Each wrist joint of a robot has a plastic cover that must keep out dust and splashes. Please design the seal between cover and housing.

The housing is a tube, 77 mm outside and 70 mm inside, cut off at a slant of 23.5°, so its flat rim is an ellipse. The cover's bosses stand on the housing and keep a gap of 1 mm over that rim. A lip on the cover surrounds the gap; seen along the tube's axis, its inside is a circle of 76.4 mm. Three small screws hold the cover, so it can't press hard, and its wall is only 2 mm thick. The seal should stay in the cover when that is taken off. 12,000 a year.

A thin cover on three screws would bulge over solid rubber, so the seal is closed-cell EPDM foam. It is 1.5 mm thick and is squeezed by a third, to the 1 mm gap. One side is adhesive and stays in the cover.

Flat sheet is enough, because the slanted rim is itself flat. A steel-rule die cuts the ring as an ellipse of 82.9 x 76 mm outside and 76.8 x 70.4 mm inside. Seen along the axis these are circles of 76 and 70.4 mm. That leaves 0.2 mm of play inside the lip, which centres the ring as it is stuck in.

The part in CadQuery (millimetres):

```python
"""Small gasket."""

import math
import cadquery as cq

D = 77
SLOPE = 23.5
CAP_BEAD = 0.5
CAP_LIP_WALL, CAP_LIP_PLAY = 0.8, 0.2  # it centres the gasket
GASKET = 1.5  # closed-cell EPDM foam, which the thin covers can squeeze; adhesive on one side
GASKET_WIDTH = 2.8


def rim_ellipse(radius):
    """What a cylinder of that radius shows in the rim's plane."""
    return radius / math.cos(math.radians(SLOPE)), radius


gasket_edge = D / 2 + CAP_BEAD - CAP_LIP_WALL - CAP_LIP_PLAY

result = (
    cq.Workplane("XY")
    .ellipse(*rim_ellipse(gasket_edge))
    .ellipse(*rim_ellipse(gasket_edge - GASKET_WIDTH))
    .extrude(GASKET)
)
```
